Please close the underside of a robot's foot, so that wash water stays out of the cable room above. The foot stands flat on a plinth. Measured from its underside, it has a round recess 342 mm across and 9 mm deep, with a 284 mm opening in the middle. Twelve M5 threads, 8 mm deep, lie on a 324 mm circle in the recess floor, the first at 15°. Inside them runs a groove 4 mm wide and 2.3 mm deep for an O-ring of 300 x 3 mm. Nothing may stand proud of the foot, screw heads included. The cover bears no load but the O-ring's push. Fitters take it off to reach the cables once the foot is off its plinth. 1,200 a year.

A flat disc does it, so I laser-cut it from S235 sheet and paint it; a pressed cover would need a tool and gain nothing here.

Thickness comes from the recess. An M5 cap head is 5 mm high, which leaves 4 mm of the 9. I take 3 mm, so the heads stay 1 mm clear of the plinth.

The disc is 340 mm across, 1 mm clear all round. Twelve 5.5 mm holes match the threads and stand 84 mm apart, and M5 x 10 screws engage 7 mm. The cover closes metal to metal on the recess floor, which squeezes the O-ring from 3 to 2.3 mm. Between the holes and the groove almost 6 mm of flat face remains, so the screws stand outside the seal and need none of their own.

The part in FreeCAD (millimetres):

```python
"""Floor cover. Shuts the cable room in from below. Drawn with its lower face at z = 0; in place that face lies 6 mm above the foot's underside, from which the foot's own holes are measured"""

import math
import FreeCAD as App
import Part
from FreeCAD import Vector

CLEARANCE = {3: 3.4, 4: 4.5, 5: 5.5, 6: 6.6, 8: 9, 10: 11, 12: 13.5, 16: 17.5}
FLOOR_D, FLOOR_T, FLOOR_CIRCLE = 340, 3, 324  # the cover under the foot


def polar(r, degrees):
    return r * math.cos(math.radians(degrees)), r * math.sin(math.radians(degrees))


def ring_of(circle, count, start=0.0):
    return [Vector(*polar(circle / 2, start + 360 * k / count), 0) for k in range(count)]


cover = Part.makeCylinder(FLOOR_D / 2, FLOOR_T)
holes = [Part.makeCylinder(CLEARANCE[5] / 2, FLOOR_T + 2, p - Vector(0, 0, 1)) for p in ring_of(FLOOR_CIRCLE, 12, 15)]

result = cover.cut(holes)
Part.show(result)
```
